- Front lid of a wall-hung inverter's sealed box. It comes off for service and must keep out rain, dust and hose jets (IP66).
- It closes on a flange 660×573 mm, corners R35, 3 mm thick. Positions are from the flange's middle (y across, z up).
- M6 threads in the flange: (±311, ±267.5) and (±318, 0).
- Foam ring against the flange, 10 mm wide, 590×512 mm inside, its middle at z 3.5. It is 6.5 mm thick when free, must be squeezed to 4 mm at the screws and to no more than 4.7 mm between them, and pushes back with about 35 kPa at 4 mm.
- Two stiffeners, 560 mm long, are glued inside along the top and bottom edges.
- An aluminium weld stud M6×12 for the lid's earth lead is welded to the inside at (215, 201.5). The box holds parts at up to 1,100 V DC, so the lid must be earthed.
- A clear light window sits in the middle: its raised face is 63.6×13.6 mm with round ends, its lip behind 76×26 mm.
- Room: 34 mm in front of the flange's front face. Below the box, a terminal cover begins 14.5 mm behind that face.
- Yearly number: 4,000.

The lid has to squeeze the foam evenly and keep jets off it. I draw it from 2 mm 5052-H32 as a pan, 670×583 mm and 20 mm deep. One shallow draw forms the corners without seams, and 4,000 a year carries the tools.

Six dimples set the squeeze. They are 4 mm deep and stop on the flange, which leaves 4 mm for the foam at the screws: (6.5 − 4) / 6.5 = 38%, however hard the screws are tightened. Between the screws the lid bows. It bows most along the top and bottom edges, where even with the stiffeners the foam stays about 4.7 mm thick: (6.5 − 4.7) / 6.5 = 28%. The dimples lie outside the foam ring, so the 7 mm screw holes need no seals.

The foam pushes with at most 22,100 mm² × 0.035 MPa = 770 N, or about 130 N a screw.

The skirt reaches 14 mm behind the flange's front face, so a jet from the side cannot strike the foam directly. It ends 0.5 mm short of the terminal cover.

The 64×14 mm slot leaves 0.2 mm round the light window.

CAD program (CadQuery, mm):

```python
"""Cover. x runs across and y up from the flange's middle (the brief's y and z).
z points out of the front; z = 0 is the outer face, 6 mm in front of the flange's front face."""

import math
import cadquery as cq

WIDTH = 670
SHEET = 2
COVER_H, COVER_DEEP, COVER_R, COVER_EDGE = 583, 20, 40, 6
DIMPLE_D, DIMPLE_DEEP, COVER_HOLE = 13, 4, 7  # the dimples bear on the flange and limit the gasket's squeeze
COVER_SCREWS = [(s * y, z) for s in (-1, 1) for y, z in ((311, -267.5), (318, 0), (311, 267.5))]  # from the cover's middle
WINDOW_L = 64
WINDOW_W = 14


def cover_form(inset, deep):
    """The solid under the cover's outer skin (inset 0) or inner skin (inset SHEET). The face lies on z = 0."""
    seat = DIMPLE_D / 2 + inset * math.tan(math.radians(22.5))
    form = (
        cq.Workplane("XY", origin=(0, 0, -deep))
        .rect(WIDTH - 2 * inset, COVER_H - 2 * inset)
        .extrude(deep - inset)
        .edges("|Z")
        .fillet(COVER_R - inset)
        .faces(">Z")
        .edges()
        .fillet(COVER_EDGE - inset)
    )
    dimple = cq.Solid.makeCone(seat, seat + DIMPLE_DEEP, DIMPLE_DEEP)
    dimples = (
        cq.Workplane("XY", origin=(0, 0, -inset - DIMPLE_DEEP))
        .pushPoints(COVER_SCREWS)
        .eachpoint(lambda loc: dimple.moved(loc), useLocalCoordinates=True)
    )
    return form.cut(dimples)


cover = cover_form(0, COVER_DEEP).cut(cover_form(SHEET, COVER_DEEP))
openings = (
    cq.Workplane("XY")
    .slot2D(WINDOW_L, WINDOW_W)
    .pushPoints(COVER_SCREWS)
    .circle(COVER_HOLE / 2)
    .extrude(-COVER_DEEP)
)

result = cover.cut(openings)
```
